An operator walks a pallet-wrapping robot along by this bar. It hinges at its foot on a 22 mm round boss that lies across it, and folds forward by 60 degrees from its upright rest. All positions are from the hinge axis, with the bar at rest. The hands hold it about 770 mm up and 240 mm behind, on two loops of 22 mm tube whose legs enter the bar 150 mm apart. A plastic head closes the top end and must stand within 15 degrees of upright when the bar is folded. The robot's hood slopes behind it, from 110 mm behind at 310 mm up to 250 mm behind at 640 mm up. Nothing may stand more than 70 mm ahead, as the bumper needs that room. A 6 mm cable runs to the head and leaves near the foot, on the left. Allow 200 N at the hands in any direction. 500 are needed a year.

A straight bar from hinge to hands would hit the hood: 310 mm up its axis lies 97 mm behind, and half the tube adds 18. So the bar leans forward first and then bows back.

It is one S235 tube, 35 x 2 mm, bent once at 600 mm radius through 64 degrees, between straights of 114 and 196 mm. It comes 62 mm ahead of the hinge at most. The top straight lies 41 degrees above the horizontal at rest and 11 degrees past upright when folded.

A tube also hides the cable. Its 12 mm exit, 55 mm above the hinge, is the weak spot for a sideways pull: 200 N x 0.75 m = 150 N m on about 1,130 mm³ gives 133 MPa, against 235.

The boss passes through both walls and each handle's legs through the near one, in holes 0.2 mm over size, so they locate themselves for welding.

The model, in FreeCAD:

```python
"""Tiller, at rest. x points to the rear, y to the right and z up; the hinge axis lies at x = -205, z = 116."""

import math

import FreeCAD as App
import Part
from FreeCAD import Vector

RIGHT = Vector(0, 1, 0)


def sin(degrees):
    return math.sin(math.radians(degrees))


def cos(degrees):
    return math.cos(math.radians(degrees))


def polar(radius, angle, about=(0, 0)):
    return (about[0] + radius * cos(angle), about[1] + radius * sin(angle))


def at(point, y=0):
    """The 3D point at an (x, z) pair."""
    return Vector(point[0], y, point[1])


def holes(diameter, points, way, depth):
    """Feature: a hole from each point, that way."""
    return [Part.makeCylinder(diameter / 2, depth, point, way) for point in points]


BOSS_D = 22
TILLER_PIVOT = (-205, 116)
TILLER_TUBE, TILLER_LEAN, TILLER_RADIUS, TILLER_SWEEP, TILLER_RUNS, TILLER_TAIL = (35, 2), 15, 600, 64, (94, 196), 20  # straights before and after the bow
TILLER_END, TILLER_BOW = [polar(run, 90 + TILLER_LEAN, TILLER_PIVOT) for run in (-TILLER_TAIL, TILLER_RUNS[0])]
TILLER_CENTRE = polar(TILLER_RADIUS, TILLER_LEAN, TILLER_BOW)
TILLER_NECK = polar(TILLER_RADIUS, 180 + TILLER_LEAN - TILLER_SWEEP, TILLER_CENTRE)
HANDLE_TUBE = (22, 1.5)
HANDLE_LEGS = (28, 178)
TILLER_LEAD, LEAD_HOLE = polar(55, 90 + TILLER_LEAN, TILLER_PIVOT), 12  # its lead leaves on the left


def tube_along(path, start, way, tube):
    """Feature: a round tube (outside, wall) along a path."""
    outside, inside = [
        path.makePipeShell([Part.Wire(Part.Circle(start, way, radius).toShape())], True, False)
        for radius in (tube[0] / 2, tube[0] / 2 - tube[1])
    ]
    return outside.cut(inside)


middle = polar(TILLER_RADIUS, 180 + TILLER_LEAN - TILLER_SWEEP / 2, TILLER_CENTRE)
top = polar(TILLER_RUNS[1], 90 + TILLER_LEAN - TILLER_SWEEP, TILLER_NECK)
path = Part.Wire([
    Part.LineSegment(at(TILLER_END), at(TILLER_BOW)).toShape(),
    Part.Arc(at(TILLER_BOW), at(middle), at(TILLER_NECK)).toShape(),
    Part.LineSegment(at(TILLER_NECK), at(top)).toShape(),
])
tiller = tube_along(path, at(TILLER_END), at(TILLER_BOW) - at(TILLER_END), TILLER_TUBE)

legs = [polar(x, 90 + TILLER_LEAN - TILLER_SWEEP, TILLER_NECK) for x in HANDLE_LEGS]  # x runs along the top straight
cuts = holes(BOSS_D + 0.2, [at(TILLER_PIVOT, -20)], RIGHT, 40)
cuts += holes(HANDLE_TUBE[0] + 0.2, [at(leg, -20) for leg in legs], RIGHT, 40)
cuts += holes(LEAD_HOLE, [at(TILLER_LEAD, -20)], RIGHT, 20)
tiller = tiller.cut(cuts)

result = tiller
Part.show(result)
```
